Background: a toy robot's camera-like head has an upper and a lower cover. Between them sits an inner body that holds the face and a lamp board, and its sides show. They should look like finely finned metal. The body is split on its middle plane, and one shape should serve for both halves: 200,000 a year.

Datum: the middle plane; x forward from the tilt axis, y from the centre (mm).
- Covers: inner faces 10.2 from the middle plane, curving round at the rear about x -20.5; front edge x 35.6; 57 wide.
- Face: 1.2 thick, 17.9 high, 53.6 long with round ends, front at x 34.2.
- Lamp board: 32 x 16.4 x 1.2, from x 19.3 forward.
- Four posts, 7.2 across, pass through at x 25.5 and -20, y ±18.
- The neck's clamp comes through within x ±11, y ±16.2.
- No screws or glue; the covers close on it.

Using one moulding twice means that every feature must work when the part is turned over, so the half is symmetrical from left to right. ABS is enough, since the covers carry the loads.

The wall is 1.85 thick with its outside at 10.15, so the covers trap it with 0.05 to spare. The round flanks carry 19 grooves at 2.67 pitch, 0.85 deep, which leaves 1.0 of wall. Parting on the middle plane lets these grooves draw without slides. The flat top, hidden by a cover, stays smooth.

At the front a groove about 1.4 wide takes the face's edge, and a lip in front keeps it in. Two low ribs, 1.4 apart, hold the lamp board, and stops at its ends centre it. Closing the second half locks both.

A window from x -13 to 15.5, 34 wide, lets the clamp through. Four 7.3 holes pass the posts, which also keep the core from sliding.

CAD program (build123d, mm):

```python
"""Head core. The upper half of the ribbed core; turned over it is the lower half."""

import math
from build123d import *

ADD = Mode.ADD
CUT = Mode.SUBTRACT
SIDES = (1, -1)
DRAFT = 1
CUP_D = 7.2
HEAD_X = (-20.5, 35.6)
CORE_X, CORE_Y, CORE_R, CORE_IN_R = (HEAD_X[0] + 0.2, HEAD_X[1] - 0.3), 18, 10.15, 8.3
GROOVES, GROOVE_PITCH, GROOVE_X = 19, 2.67, 28.6
FACE_X = 34.2
FACE_T = 1.2
HEAD_SCREWS = [(x, s * 18) for x in (25.5, -20) for s in SIDES]
BOARD_T = 1.2
EYE_BOARD, EYE_BOARD_X = (32, 16.4), 19.3


def tan(degrees):
    return math.tan(math.radians(degrees))


def post(d, root, tip, draft=DRAFT, mode=ADD):
    """A round post or hole along Z at each location, d across at its tip and wider at its root."""
    radii = d / 2 + abs(tip - root) * tan(draft), d / 2
    with Locations((0, 0, (root + tip) / 2)):
        if draft:
            Cone(*radii[:: 1 if tip > root else -1], abs(tip - root), mode=mode)
        else:
            Cylinder(d / 2, abs(tip - root), mode=mode)


def hole(d, mouth, end, lead=0.3):
    """A straight cored hole along Z at each location, with a lead-in at its mouth."""
    post(d, mouth, end, 0, CUT)
    if lead:
        post(d, mouth, mouth + math.copysign(lead, end - mouth), 40, CUT)


def flat(z, x, y, grow=0.0, r=0.0):
    """A rectangle at height z between the bounds x and y."""
    with BuildSketch(Plane.XY.offset(z)) as sketch:
        with Locations((sum(x) / 2, sum(y) / 2)):
            size = abs(x[1] - x[0]) + 2 * grow, abs(y[1] - y[0]) + 2 * grow
            RectangleRounded(*size, r + grow) if r else Rectangle(*size)
    return sketch.sketch.face()


def joined(*faces):
    """The solid ruled from face to face."""
    return Solid.make_loft([face.outer_wire() for face in faces], ruled=True)


def block(x, y, root, tip, draft=DRAFT, r=0.0):
    """A block or pocket with the bounds x and y at its tip, wider at its root."""
    if not draft:
        return Solid.extrude(flat(root, x, y, r=r), (0, 0, tip - root))
    return joined(flat(root, x, y, abs(tip - root) * tan(draft), r), flat(tip, x, y, r=r))


def both(half):
    return -half, half


def core_section(grooves):
    """A section through the core's wall, with the groove that holds the face; Y is the radius."""
    rear, front = CORE_X
    ribbed = [(GROOVE_X - k * GROOVE_PITCH + dx, CORE_R - dr) for k in range(grooves) for dx, dr in [(0.7, 0), (0.5, 0.85), (-0.5, 0.85), (-0.7, 0)]]
    back = FACE_X - FACE_T - 0.1
    with BuildSketch() as section:
        with BuildLine():
            Polyline((rear, CORE_IN_R), (back - 0.1, CORE_IN_R), (back, 9.1), (FACE_X + 0.05, 9.1), (FACE_X + 0.15, 8.4),
                     (front, 8.4), (front - 0.1, CORE_R - 0.5), (front - 0.7, CORE_R), *ribbed, (rear, CORE_R))
            for r in (CORE_R, CORE_IN_R):
                RadiusArc((rear - r, 0), (rear, r), r)
            Line((rear - CORE_R, 0), (rear - CORE_IN_R, 0))
        make_face()
    return section.sketch.face()


flank = Pos(0, CORE_Y) * Solid.revolve(core_section(GROOVES), 90, Axis.X)
with BuildPart() as core:
    extrude(Rot(90, 0, 0) * core_section(0), amount=CORE_Y, both=True)
    add([flank, flank.mirror(Plane.XZ)])
    # window, slot for the eye board and ways for the screws
    add(block((-13, 15.5), both(CORE_Y - 1), CORE_IN_R - 1, CORE_R + 1, 0, 2), mode=CUT)
    add([block((x, x + 1), both(9), CORE_IN_R + 0.3, CORE_IN_R - 1.5, 2) for x in (EYE_BOARD_X - 1.1, EYE_BOARD_X + BOARD_T + 0.1)])
    add([block((EYE_BOARD_X - 1, EYE_BOARD_X + 2), (s * (EYE_BOARD[0] / 2 + 0.15), s * (EYE_BOARD[0] / 2 + 1.2)), CORE_IN_R + 0.3, CORE_IN_R - 2, 2) for s in SIDES])
    with Locations(*HEAD_SCREWS):
        hole(CUP_D + 0.1, CORE_R, 5, 0)

result = core.part
```
